The last link but one of a 7 kg robot bends on one axis and carries the tool's drive. Zero is the bending axis at mid-width; x points to the tool, y left.

- Left: the bending gear's output at y = 27, Ø48 spigot, eight M4 threads on a 26 circle, a Ø4 pin at radius 20.5 and 22.5°. Its Ø68 body runs in a Ø76 x 4 seal. This gear fixes the link sideways. Peak 40 N m.
- Right: a 25 x 37 x 7 bearing, inner side near y = -27, inner ring pressed on its pivot. A Ø6 gauge pin also enters this side at x = 0, z = -35, to set the joint's zero.
- Front: the tool gear, Ø62, seated at x = 45 with eight M3 on a 56 circle; a Ø62 x 4 seal ends at x = 73.
- Its motor, 40 square and 71 long, seats at x = 38 from behind: Ø30 spigot, four M3 on a 46 circle.
- Rear: a cover on a plane 23 mm back, tilted 15° about the bending axis, its top toward the tool. In axes tilted with it, the cover has M3 at y = -4, z ±32.5, and a cable stay has M3 at y, z = (-22.5, 27.5) and (-14.5, 27.5).

It swings in a 72 mm gap, within 50 mm behind the axis. 1,500 a year.

Space decides this link: the motor reaches 33 mm behind the bending axis, so it has to pass between the gear on one side and the bearing on the other. The housing is a hollow A356 sand casting, 68 mm wide, with a 44 mm radius at the back. It runs 2 mm clear on each side, but only 1.5 mm at the root of the nose, where draft brings the width to 69 mm.

A 4 mm web, from y = 23 to 27, bolts to the bending gear. At 40 N m each M4 carries 40 / 0.013 / 8 = 385 N across the joint. Friction holds that, and the pin backs it up. The screws go in from the right, through the bearing's empty seat, before the pivot is fitted.

A 7 mm wall takes the motor on its back and the tool gear on its front, so both are centred in one setting. The nose is Ø68, which leaves 3 mm round the gear's bore at the mouth. That is thin, but only the seal presses on it there.

The bearing's seat is 0.03 mm over size. Its outer ring can slide, so it doesn't fight the gear sideways.

The model, in build123d:

```python
"""Wrist housing."""

import math
from collections import namedtuple
from functools import cache
from build123d import *

J2_AT = (30, 395)
ZERO_PIN, ZERO_AT = 6, {"J1": ((0, -91),), "J2": ((-35, 61),), "J3": ((0, -58),), "J5": ((0, -35),)}
DRAFT = 1.3
STOCK = 2.5
PLAY = 0.03
LEAD = 0.5
PITCH = {2: 0.4, 3: 0.5, 4: 0.7, 5: 0.8, 6: 1, 8: 1.25, 10: 1.5, 12: 1.75}
CLEAR = {2: 2.4, 3: 3.4, 4: 4.5, 5: 5.5, 6: 6.6, 8: 9, 10: 11, 12: 13.5}
CENTRE = ((0, 0),)


def polar(radius, angle, about=(0, 0)):
    return (about[0] + radius * math.cos(math.radians(angle)), about[1] + radius * math.sin(math.radians(angle)))


def ring(count, circle, start=0, about=(0, 0)):
    return tuple(polar(circle / 2, start + 360 * k / count, about) for k in range(count))


def oblong(u0, u1, v0, v1, radius):
    return ((u0, v0, radius), (u1, v0, radius), (u1, v1, radius), (u0, v1, radius))


Motor = namedtuple("Motor", "square flange length pilot circle screw shaft reach rotor stack socket brake grams")
MOTORS = {
    750: Motor(80, 8, 112, 70, 90, 5, 19, 22, 42, 46, 18, 2.4, 3000),
    400: Motor(60, 6, 116, 50, 70, 4, 14, 25, 30, 48, 86, 1.3, 1700),
    150: Motor(40, 5, 98, 30, 46, 3, 8, 14, 20, 42, 45, 0.48, 750),
    100: Motor(40, 5, 84, 30, 46, 3, 8, 12, 20, 30, 26, 0.32, 600),
    80: Motor(40, 5, 71, 30, 46, 3, 8, 13, 20, 24, 60, 0.32, 480),
}
Reducer = namedtuple("Reducer", "size ratio flange thick holes circle screw body long boss proud taps tap_circle tap deep back step shaft bore reach grams")
REDUCERS = {
    "J1": Reducer(32, 80, 142, 24, 12, 132, 5, 115, 20, 100, 6, 16, 100, 5, 10, 80, 8, 45, 36, 33, 4000),
    "J2": Reducer(32, 120, 138, 12, 12, 125, 6, 113, 34, 80, 3, 8, 55, 10, 17, 110, 3, 32, 19, 19, 3200),
    "J3": Reducer(25, 100, 107, 6, 10, 96, 5, 86, 32, 58, 3, 8, 42, 8, 13, 80, 3, 14, 0, 22, 1500),
    "J4": Reducer(20, 50, 90, 18, 8, 83, 3, 75, 16, 50, 4, 12, 62, 3, 8, 48, 5, 27, 21, 23, 1200),
    "J5": Reducer(20, 80, 82, 3, 8, 75, 3, 68, 14, 48, 2, 8, 26, 4, 6.5, 58, 0.5, 8, 0, 12, 580),
    "J6": Reducer(17, 50, 62, 19, 8, 56, 3, 48, 0.5, 34, 2.5, 6, 14, 3, 7, 0, 0, 14, 8, 22.5, 460),
}
OUTPUT_PIN = (4, 10)
OUTPUT_PINS = {"J5": (polar(20.5, 22.5),), "J6": (polar(13.5, 270),)}
SEALS = {"J1": (142, 156, 7), "J2": (113, 127, 7), "J3": (86, 98, 6), "J4": (90, 100, 5), "J5": (68, 76, 4), "J6": (40, 62, 4)}
BEARINGS = {"6812": (60, 78, 10), "6805": (25, 37, 7)}
FORK_ROOT = -130
FORK_FACE = 43
WRIST_HALF = 34
WRIST_ROWS = ((0, -44, 44, WRIST_HALF, 3, 0.2), (15, -42, 42, WRIST_HALF, 4, 0.2), (32, -37, 37, WRIST_HALF, 12, 0.3), (48, -35, 35, WRIST_HALF, 30, 0.3))
NOSE, NOSE_END = 68, 73
WRIST_WEB_Y, WRIST_BEARING_Y, J6_WALL = 21.5, -27, (38, 45)
J5_SCREW_Y, J5_SCREW_SEAT = 23, 34.5
WRIST_STAY_SCREWS = ((-22.5, 27.5), (-14.5, 27.5))
Cover = namedtuple("Cover", "way level edge screws size lift wall tilt", defaults=(0,))
COVERS = {
    "Shoulder cap": Cover("+Y", 94, ((-80, 364, 12), (28, 334, 200), (136, 364, 12), (136, 500, 12), (-80, 500, 12)),
                          ((30, 460, 90), (-33, 376, 190), (85, 378, -15)), 4, 3, 2.5),
    "Shoulder cover": Cover("-Y", -86, ((-110, 256, 12), (140, 256, 12), (140, 500, 12), (-110, 500, 12)),
                            ((*polar(74.5, 115, J2_AT), 115), (*polar(74.5, 30, J2_AT), 30), (-55, 350, 180), (64, 312, -10), (-58, 273, 180), (50, 273, 0)), 3, 3, 2.5),
    "Arm cover left": Cover("+Y", 86, ((-105, 318, 12), (-2, 232, 90), (75, 232, 12), (100, 550, 12), (-105, 550, 12)),
                            ((64, 453, 0), (-61, 453, 180), (-70, 311, 180), (38, 246, 0)), 4, 4, 2.5),
    "Arm cover right": Cover("-Y", -86, ((-105, 211, 12), (100, 211, 12), (100, 550, 12), (-105, 550, 12)),
                             ((64, 453, 0), (-61, 453, 180), (-68, 340, 180), (48, 340, 0), (-74, 226, 180), (37, 226, 0)), 4, 4, 2.5),
    "Elbow cover": Cover("-X", -55, oblong(-80, 80, -80, 90, 12), ((50, 32, 0), (50, -24, 0), (-50, 32, 180), (-50, -24, 180)), 3, 3, 2.5, 18),
    "Fork cover": Cover("+Y", FORK_FACE, oblong(FORK_ROOT - 0.2, 80, -80, 80, 12), ((-119, 45, 90), (-119, -45, -90), (37, 29, 38), (37, -29, -38)), 3, 3, 2),
    "Wrist cover": Cover("-X", -23, oblong(-29.5, WRIST_WEB_Y, -60, 60, 8), ((-4, 32.5, 90), (-4, -32.5, -90)), 3, 3, 2, 15),
}
R1, R2, R3, R4, R5, R6 = REDUCERS.values()
J5_OUT_Y = FORK_FACE - R5.long - R5.proud
WAY = {"+X": Vector(1, 0, 0), "-X": Vector(-1, 0, 0), "+Y": Vector(0, 1, 0), "-Y": Vector(0, -1, 0), "+Z": Vector(0, 0, 1), "-Z": Vector(0, 0, -1)}
UP = (Align.CENTER, Align.CENTER, Align.MIN)


def level_plane(way, level):
    """The plane across an axis at a level. Its sketch coordinates are (y, z), (x, z) or (x, y)."""
    return {"X": Plane.YZ.offset(level), "Y": Plane.XZ.offset(-level), "Z": Plane.XY.offset(level)}[way[1]]


def on(way, level, point=(0, 0), turn=0):
    """A place on that plane, with its z along the way and its x at an angle in the sketch."""
    plane = level_plane(way, level)
    along = plane.from_local_coords(polar(1, turn)) - plane.origin
    return Location(Plane(plane.from_local_coords(tuple(point[:2])), along, WAY[way]))


def outline(corners, grow=0):
    """A sketch through corners (u, v, radius)."""
    with BuildSketch() as sketch:
        with BuildLine():
            Polyline(*[c[:2] for c in corners], close=True)
        make_face()
        for u, v, radius in corners:
            if radius:
                fillet(sketch.vertices().sort_by_distance((u, v, 0))[0], radius)
        if grow:
            offset(amount=grow)
    return sketch.sketch


def prism(sketch, way, level, height, taper=0, mode=Mode.ADD):
    """Extrudes a sketch from a level along the way."""
    face = (level_plane(way, level) * sketch).face()
    return extrude(face if face.normal_at().dot(WAY[way]) > 0 else -face, height, taper=taper, mode=mode)


def boss(diameter, way, start, end, points=CENTRE, taper=0, mode=Mode.ADD):
    """Round bosses from one level to another."""
    height = abs(end - start)
    with Locations(*[on(way, start, p) for p in points]):
        if taper:
            return Cone(diameter / 2, diameter / 2 - height * math.tan(math.radians(taper)), height, align=UP, mode=mode)
        return Cylinder(diameter / 2, height, align=UP, mode=mode)


def turned(profile, mode=Mode.ADD):
    """Revolves a profile of (diameter, z) about z."""
    points = [(d / 2, z) for k, (d, z) in enumerate(profile) if (d, z) != profile[k - 1]]
    with BuildSketch(Plane.XZ) as sketch:
        with BuildLine():
            Polyline(*points, close=True)
        make_face()
    return revolve(sketch.sketch.faces(), Axis.Z, mode=mode)


Flat = namedtuple("Flat", "name way level edge height tilt", defaults=(12, 0))
Bore = namedtuple("Bore", "name way level depth d points lead tilt", defaults=(CENTRE, 0, 0))
Drilled = namedtuple("Drilled", "name way level depth d points tilt", defaults=(0,))
Tapped = namedtuple("Tapped", "name way level depth d points tilt fine", defaults=(0, 0))
Reamed = namedtuple("Reamed", "name way level depth d points tilt", defaults=(0,))
BackFace = namedtuple("BackFace", "name way level depth d disc points tilt", defaults=(CENTRE, 0))
BackChamfer = namedtuple("BackChamfer", "name way level depth d points tilt", defaults=(CENTRE, 0))
POINT = 0.182  # height of a 140 degree drill point, in diameters


def pilot(cut):
    """The drill that goes before a tap or reamer, and its full depth."""
    if isinstance(cut, Tapped):
        pitch = cut.fine or PITCH[cut.d]
        return round(cut.d - pitch + 0.01, 1), cut.depth + 2 * pitch
    return (cut.d - 0.2, cut.depth + 1) if isinstance(cut, Reamed) else (cut.d, cut.depth)


def removed(cut):
    """The metal that one machined feature takes away."""
    with BuildPart() as tool:
        if isinstance(cut, Flat):
            prism(outline(cut.edge), cut.way, cut.level, cut.height)
        elif isinstance(cut, (Bore, BackFace)):
            lead = getattr(cut, "lead", 0)
            turned([(0, 0), (cut.d + 2 * lead, 0), (cut.d, -lead), (cut.d, -cut.depth), (0, -cut.depth)])
        elif isinstance(cut, BackChamfer):
            turned([(0, -1), (cut.d + 2 * cut.depth + 2, -1), (cut.d - 2, cut.depth + 1), (0, cut.depth + 1)])
        else:
            drill, deep = pilot(cut)
            turned([(0, 0.5), (cut.d, 0.5), (cut.d, -cut.depth), (drill, -cut.depth), (drill, -deep), (0, -deep - POINT * drill)])
    spots = [Location()] if isinstance(cut, Flat) else [on(cut.way, cut.level, p) for p in cut.points]
    return [Rot(0, cut.tilt, 0) * spot * tool.part.solid() for spot in spots]


def machine(cuts):
    for kinds in ((Flat,), (Bore, BackFace), (BackChamfer, Drilled, Tapped, Reamed)):
        if tools := [tool for cut in cuts if isinstance(cut, kinds) for tool in removed(cut)]:
            add(tools, mode=Mode.SUBTRACT, clean=False)


def about(points, middle):
    return tuple((u + middle[0], v + middle[1]) for u, v in points)


def zero_hole(joint, way, level, depth, axis=(0, 0)):
    return Reamed(f"{joint} zero pin", way, level, depth, ZERO_PIN, about(ZERO_AT[joint], axis))


def flange_holes(unit, turn=0, middle=(0, 0)):
    return ring(unit.holes, unit.circle, turn + 180 / unit.holes, middle)


def boss_holes(unit, turn=0, middle=(0, 0)):
    return ring(unit.taps, unit.tap_circle, turn, middle)


def eased(rows, count):
    """Rows at even steps, on curves through the given ones that level out at both ends."""
    rates = [[(v - u) / (b[0] - a[0]) for u, v in zip(a, b)] for a, b in zip(rows, rows[1:])]
    level = [1] + [0] * (len(rows[0]) - 1)
    slopes = [level, *([2 * p * q / (p + q) if p * q > 0 else 0 for p, q in zip(a, b)] for a, b in zip(rates, rates[1:])), level]
    for i in range(count + 1):
        s = rows[0][0] + (rows[-1][0] - rows[0][0]) * i / count
        k = max(j for j in range(len(rows) - 1) if rows[j][0] <= s)
        h = rows[k + 1][0] - rows[k][0]
        t = (s - rows[k][0]) / h
        yield [(1 + 2 * t) * (1 - t) ** 2 * a + t * (1 - t) ** 2 * h * p + t * t * (3 - 2 * t) * b + t * t * (t - 1) * h * q
               for a, b, p, q in zip(rows[k], rows[k + 1], slopes[k], slopes[k + 1])]


def half_section(s, middle, edge, half, corner, crown, full):
    """Half a link's section: a face drafted from the parting, two corners, and half of each crowned side."""
    sign, lean = math.copysign(1, edge - middle), math.tan(math.radians(DRAFT))
    a = Vector(abs(edge - middle) - lean * (half - crown - corner), half - crown - corner)
    b = Vector(a.X - corner, half - crown)
    fall = 2 * crown / b.X
    rise = corner * (1 - fall) / (1 - fall * lean)
    knee = (a + b) / 2 * (1 - full) + (a + Vector(-lean * rise, rise)) * full
    spans = [[Vector(abs(edge - middle), 0), a], [a, knee, b], [b, Vector(b.X / 2, half), Vector(0, half)]]
    return [Edge.make_bezier(*[(middle + sign * p.X, side * p.Y, s) for p in span]) for side in (1, -1) for span in spans]


@cache
def limb(rows, along, full, steps, barrels=(), wall=0):
    """A link lofted through its rows, with a barrel at the first (0) or last (-1) row. With a wall: the room inside it."""
    halves = [[half_section(s, (lo + hi) / 2, edge, half - wall, max(corner - 0.7 * wall, 2.5), crown, full) for edge in (lo + wall, hi - wall)]
              for s, lo, hi, half, corner, crown in eased(rows, steps)]
    with BuildPart() as body:
        add(Solid.make_loft([Wire(a + b) for a, b in halves]))
        for end in barrels:
            s, lo, hi, half = rows[end][:4]
            middle = (lo + hi) / 2
            spine = Edge.make_line((middle, wall - half, s), (middle, half - wall, s))
            add(Solid.revolve(Face(Wire(halves[end][1] + [spine])), 180, Axis((middle, 0, s), (0, -1 if end else 1, 0))).to_splines(7, 1e-6), clean=False)
    return body.part if along == "Z" else Plane((0, 0, 0), (0, 0, 1), (1, 0, 0)) * body.part


def wrist_skin(wall=0):
    return limb(WRIST_ROWS, "X", 0.9, 6, (0,), wall)


def cover_cuts(name):
    """The seat and the tapped holes that a cover needs on its link."""
    c = COVERS[name]
    return [Flat("cover seat", c.way, c.level, c.edge, 32, c.tilt), Tapped("cover screws", c.way, c.level, c.size + 5, c.size, [s[:2] for s in c.screws], c.tilt)]


def cover_space(name, inset, lift, taper):
    """All that lies beyond a cover's seat and within its edge."""
    c = COVERS[name]
    with BuildPart() as space:
        prism(outline(c.edge, -inset), c.way, c.level + lift * math.copysign(1, c.level), 36, taper)
    return Rot(0, c.tilt, 0) * space.part


def cast(outside, cores, cuts):
    """The features of a casting: its outside, less its cores, less what is machined."""
    add(outside, clean=False)
    for core in cores:
        add(core, mode=Mode.SUBTRACT, clean=False)
    machine(cuts)


WRIST_CUTS = [
    Bore("seal seat", "+Y", WRIST_HALF + 1, SEALS["J5"][2] + 1, SEALS["J5"][1], lead=1.5),
    Bore("reducer well", "+Y", WRIST_HALF, WRIST_HALF - J5_OUT_Y - 1.3, R5.body + 2),
    Bore("output pilot", "+Y", J5_OUT_Y + 1.3, 1.3, R5.boss, lead=0.3),
    Drilled("J5 screws", "+Y", J5_OUT_Y, 8, CLEAR[R5.tap], boss_holes(R5)),
    Reamed("output pin", "+Y", J5_OUT_Y, 8, OUTPUT_PIN[0], OUTPUT_PINS["J5"]),
    Bore("bearing mouth", "-Y", -WRIST_HALF - 1, 1.5, BEARINGS["6805"][1] + 5),
    Bore("bearing seat", "-Y", 0.5 - WRIST_HALF, WRIST_HALF + WRIST_BEARING_Y - 0.5, BEARINGS["6805"][1] + PLAY, lead=LEAD),
    Bore("bearing shoulder", "-Y", WRIST_BEARING_Y, 2, J5_SCREW_SEAT),
    Bore("screw seat", "-Y", J5_SCREW_Y - 5, 5, J5_SCREW_SEAT),
    zero_hole("J5", "-Y", -WRIST_HALF, 7),
    Flat("nose face", "+X", NOSE_END, oblong(-45, 45, -45, 45, 26)),
    Bore("reducer pilot", "+X", NOSE_END, NOSE_END - J6_WALL[1], R6.flange, lead=LEAD),  # the seal sits in its mouth
    Bore("motor pilot", "+X", J6_WALL[1], 10, MOTORS[80].pilot),
    Tapped("reducer screws", "+X", J6_WALL[1], 6.8, 3, flange_holes(R6)),
    Tapped("motor screws", "+X", J6_WALL[1], 8, 3, ring(4, MOTORS[80].circle, 45)),
    *cover_cuts("Wrist cover"),
    Tapped("stay screws", "-X", COVERS["Wrist cover"].level, 7, 3, WRIST_STAY_SCREWS, COVERS["Wrist cover"].tilt),
    Flat("motor seat", "-X", J6_WALL[0], oblong(-WRIST_WEB_Y, WRIST_WEB_Y, -22, 22, 7.5), 70),
]


@cache
def wrist_outside():
    with BuildPart() as part:
        add(wrist_skin(), clean=False)
        boss(NOSE + 1, "+X", 44, NOSE_END + 2, taper=1)
    return part.part


@cache
def wrist_core():
    with BuildPart() as part:
        prism(outline(((-60, -21, 0), (-14, -21, 2), (-10, -25, 2), (J6_WALL[0] - 2, -25, 4), (J6_WALL[0] - 2, 25, 4), (20, 33, 6), (-12, 33, 3), (-12, 27.5, 2), (-60, 27.5, 0))), "-Y", WRIST_WEB_Y - 2, 49)
        fillet(part.faces().sort_by(Axis.Y)[0].edges(), 1.5)
        boss(45, "+Y", -WRIST_HALF, WRIST_BEARING_Y + 1, mode=Mode.SUBTRACT)
        prism(outline(((10, -35, 0), (45, -35, 0), (45, -19, 0), (22, -26, 0))), "+Z", -40, 80, mode=Mode.SUBTRACT)
        prism(outline(oblong(-16, -3, 27.2, 40, 2)), "-Y", -10, 25, mode=Mode.SUBTRACT)  # lug for the cable stay
        boss(30, "-Y", -20, -55, taper=DRAFT)
        add(cover_space("Wrist cover", STOCK, STOCK, -2))
        boss(MOTORS[80].pilot - 4, "+X", 30, NOSE_END)
        boss(R6.flange - 4, "+X", J6_WALL[1] + 2, NOSE_END + 22)
    return part.part


with BuildPart() as part:
    cast(wrist_outside(), [wrist_core()], WRIST_CUTS)

result = part.part
```
